Design the left of two frames that hold a cable stripper's feed roller and blade shaft; 300 a year. Heights are from its base, depths from its outer face, other places from the roller's plane.

- Base: M10 screws at ±22 mm, 20 mm in. Tie bars: M10 bolts at ±46 mm, height 18.
- Roller bearing 6206 (62 by 16 mm): height 60, 8 mm in, floating 0.3 mm each way, loaded with 6 kN toward the inlet. Roller's barrel: from 37 mm in.
- Blade shaft's block: 75.9 mm wide, lower corners bevelled 9 mm. Its foot slides between heights 110 and 122; it lifts out upward.
- M10 pillars, 15 mm in like all screws below: ±49 mm, height 222, each pulling 1115 N upward.
- Front, at −60 mm: M8 at 68, M6 at 171 and 190.
- Inlet, at +60 mm: M8 at 40 and 126, M6 at 166 and 194.

Roller and blade shaft must keep their distance, so bearing seat and block window are milled in one plate of S235, 120 by 222 by 30 mm. The thickness adds up from the bearing: 8 mm outside it, 16.3 mm for ring and inner float, and a 5.7 mm shoulder. A circlip groove on the other side leaves the same 0.3 mm, so the roller can grow or be shimmed from its far end.

The window is 76 mm wide, which gives the block 0.1 mm of play. It is open at the top, so block and shaft lift out together. Its floor, at height 110, is the block's lower stop. The 8.5 mm corners left by the cutter pass under the block's 9 mm bevels.

Beside the window stand two jambs 22 mm wide. An M10 thread for a pillar leaves 6 mm of steel on each side. The thread, not the 1115 N pull, sets that width.

The model, in CadQuery:

```python
"""Left side frame. Stands on its origin, midway through its thickness: the outer face lies at x = -15. The right one locates the feed roller; the left bearing floats."""

import cadquery as cq

STAND_HALF = 190  # outer faces of legs, side frames and tray
STAND_TOP = 600
HEAD_HALF = 60
FRAME_THICK, FRAME_TOP = 30, 822
FRAME_MID = STAND_HALF - FRAME_THICK / 2
ROLLER_Z, CENTRES = 660, 90
BLADE_Z = ROLLER_Z + CENTRES  # the blade shaft at its lowest
WINDOW, WINDOW_CORNER = 76, 8.5
JAMB_Y = 49
HOLD_X, HOLD_Y = 170, 22
TIE_Y = 46
TIE_Z = 618
PILLAR_FOOT = 13
FRAME_HEIGHT = FRAME_TOP - STAND_TOP
COMB_SCREW_Z = (766, 794)
FEED_SCREW_Z = (640, 726)
BEARING_D = 62
BEARING_WIDTH = 16
CLIP_X = 182
BORE_GROOVE_D = 65
BORE_GROOVE = 2.15
FLOAT = 0.3  # each way at the feed roller's left outer ring
SHOULDER_BORE = 55
EDGE = 0.5  # chamfer on turned edges and on the mouths of bores
TRAY_BOLT_Z = 668
HOOD_SCREW_Z = 790
SCRAPER_SCREW_Z = 771
PITCH = {4: 0.7, 5: 0.8, 6: 1, 8: 1.25, 10: 1.5, 12: 1.75, 16: 2}
CLEAR = {4: 4.5, 5: 5.5, 6: 6.6, 8: 9, 10: 11, 12: 13.5}
TAP_RUN_OUT = 2  # pitches of drilled hole under a blind thread
SIDES = (-1, 1)


def drill(body, d, depth, plane, origin, points):
    """Holes from a plane whose normal points into the body."""
    holes = cq.Workplane(plane, origin=origin).pushPoints(points).circle(d / 2).extrude(depth)
    return body.cut(holes)


def tap_drill(d):
    return round(d - PITCH[d], 1)


def tap(body, d, depth, plane, origin, points):
    """Blind tapped holes."""
    body = drill(body, d, depth, plane, origin, points)
    return drill(body, tap_drill(d), depth + TAP_RUN_OUT * PITCH[d], plane, origin, points)


def bearing_seat():
    """Housing seat 6206, H7, from the outer face, with its lead-in, shoulder and circlip groove."""
    outer, inner = -FRAME_THICK / 2, FRAME_THICK / 2
    seat, groove = BEARING_D / 2, BORE_GROOVE_D / 2
    groove_end = FRAME_MID - CLIP_X - FLOAT
    shoulder = outer + STAND_HALF - CLIP_X + BEARING_WIDTH + FLOAT
    return (
        cq.Workplane("XY", origin=(0, 0, ROLLER_Z - STAND_TOP))
        .polyline([
            (outer, 0),
            (outer, seat + EDGE),
            (outer + EDGE, seat),
            (groove_end - BORE_GROOVE, seat),
            (groove_end - BORE_GROOVE, groove),
            (groove_end, groove),
            (groove_end, seat),
            (shoulder, seat),
            (shoulder, SHOULDER_BORE / 2),
            (inner, SHOULDER_BORE / 2),
            (inner, 0),
        ])
        .close()
        .revolve(360, (0, 0, 0), (1, 0, 0))
    )


# the window's floor keeps the blades off the roller
BLOCK_BELOW = 40
window = (
    cq.Workplane("XY", origin=(0, 0, BLADE_Z - BLOCK_BELOW - STAND_TOP))
    .box(FRAME_THICK, WINDOW, FRAME_HEIGHT, centered=(True, True, False))
    .edges("|X")
    .edges("<Z")
    .fillet(WINDOW_CORNER)
)

frame = (
    cq.Workplane("XY")
    .box(FRAME_THICK, 2 * HEAD_HALF, FRAME_HEIGHT, centered=(True, True, False))
    .cut(window)
)
frame = drill(
    frame, CLEAR[10], FRAME_THICK, "YZ", (-FRAME_THICK / 2, 0, 0), [(k * TIE_Y, TIE_Z - STAND_TOP) for k in SIDES]
)

# head screws and pillars
frame = tap(frame, 10, 20, "XY", (0, 0, 0), [(FRAME_MID - HOLD_X, k * HOLD_Y) for k in SIDES])
frame = tap(frame, 10, PILLAR_FOOT + 3, "YX", (0, 0, FRAME_HEIGHT), [(k * JAMB_Y, 0) for k in SIDES])

# tray, scraper and hood
front = (0, -HEAD_HALF, 0)
frame = tap(frame, 8, 15, "ZX", front, [(TRAY_BOLT_Z - STAND_TOP, 0)])
frame = tap(frame, 6, 12, "ZX", front, [(z - STAND_TOP, 0) for z in (SCRAPER_SCREW_Z, HOOD_SCREW_Z)])

# feed plate and comb
back = (0, HEAD_HALF, 0)
frame = tap(frame, 8, 15, "XZ", back, [(0, z - STAND_TOP) for z in FEED_SCREW_Z])
frame = tap(frame, 6, 15, "XZ", back, [(0, z - STAND_TOP) for z in COMB_SCREW_Z])

result = frame.cut(bearing_seat())
```
